An instrument box has a lid held down by a clip and one M5 screw. This bracket carries the screw's nut on the front wall.

1. The screw leans 15 degrees from upright, its top away from the box. Its axis meets the nut's seat 10.7 mm in front of the wall; heights below count from that point.
2. The weld nut has a collar of 11 mm, 2 mm high, which lies on the seat. Its barrel, 6.9 mm in diameter and 2.5 mm long, goes through the bracket.
3. A clip 31 mm wide sits on the collar. Its back comes within 4 mm of the wall.
4. The lid's lip hangs down to 19 mm above the seat.
5. The screw pulls the nut upward along its axis with up to 100 N.
6. The bracket is welded to the flat steel wall and painted with it. Indoor use; 600 a year.

A strip with one bend does the job: a foot square to the screw and an upright flat on the wall. With the 15 degree lean the angle between them opens to 105 degrees.

It is laser cut from 2.5 mm steel, as thick as the nut's barrel is long, so the barrel ends flush. That also leaves 1.5 mm behind the clip. At 31 mm it is as wide as the clip. The pull bends it by at most 100 × 10.7 = 1070 N·mm on a section of 32 mm³, or 33 MPa.

The nut must lie flat, so its collar has to stay off the bend. With a 2 mm inside radius the bend starts 7 mm from the screw axis, and the collar ends at 5.5. The hole is 7 mm, 0.1 over the barrel. The foot runs 6.5 mm outward, 1 mm past the collar. The upright stops 13 mm above the seat, 6 mm short of the lip, and leaves about 9 mm of flat height for welding. Free corners are rounded at 3 mm.

CAD program (FreeCAD, mm):

```python
"""Clamp bracket. An open angle; its origin is the weld nut's seat on the sloping foot."""

from math import cos, radians, tan

import FreeCAD as App
import Part
from FreeCAD import Vector

CLAMP_W = 31
CLAMP_LEAN = 15
CLAMP_OUT = 10.7
TOE = 6.5
TOE_R = 3
BRACKET_T, BRACKET_R, BRACKET_H = 2.5, 2, 13
BARREL_D = 6.9
PLAY = 0.1

foot, heel = App.Rotation(Vector(1, 0, 0), CLAMP_LEAN), CLAMP_OUT - BRACKET_T
toe = foot.multVec(Vector(0, -TOE, 0))
down = foot.multVec(Vector(0, 0, -1))

# Both faces of the bend share one centre
lean = radians(CLAMP_LEAN)
bend_y = heel - BRACKET_R
bend = Vector(0, bend_y, bend_y * tan(lean) + BRACKET_R / cos(lean))
out = Vector(0, 1, 0)
middle = (down + out).normalize()


def bend_points(radius):
    return [bend + direction * radius for direction in (down, middle, out)]


inner = bend_points(BRACKET_R)
outer = bend_points(BRACKET_R + BRACKET_T)
toe_under = toe + down * BRACKET_T
top_inner = Vector(0, heel, BRACKET_H)
top_outer = Vector(0, CLAMP_OUT, BRACKET_H)

profile = Part.Wire([
    Part.LineSegment(toe, inner[0]).toShape(),
    Part.Arc(*inner).toShape(),
    Part.LineSegment(inner[2], top_inner).toShape(),
    Part.LineSegment(top_inner, top_outer).toShape(),
    Part.LineSegment(top_outer, outer[2]).toShape(),
    Part.Arc(outer[2], outer[1], outer[0]).toShape(),
    Part.LineSegment(outer[0], toe_under).toShape(),
    Part.LineSegment(toe_under, toe).toShape(),
])
bracket = Part.Face(profile).extrude(Vector(CLAMP_W, 0, 0))
bracket.translate(Vector(-CLAMP_W / 2, 0, 0))

# The short edges at the toe and at the top, on both sides
corners = [
    e for e in bracket.Edges
    if abs(e.CenterOfMass.x) > CLAMP_W / 2 - 0.01
    and (e.CenterOfMass.y < toe_under.y or e.CenterOfMass.z > BRACKET_H - 0.01)
]
bracket = bracket.makeFillet(TOE_R, corners)

hole = Part.makeCylinder((BARREL_D + PLAY) / 2, 3 * BRACKET_T, down * (2 * BRACKET_T), down * -1)
result = bracket.cut(hole)
Part.show(result)
```
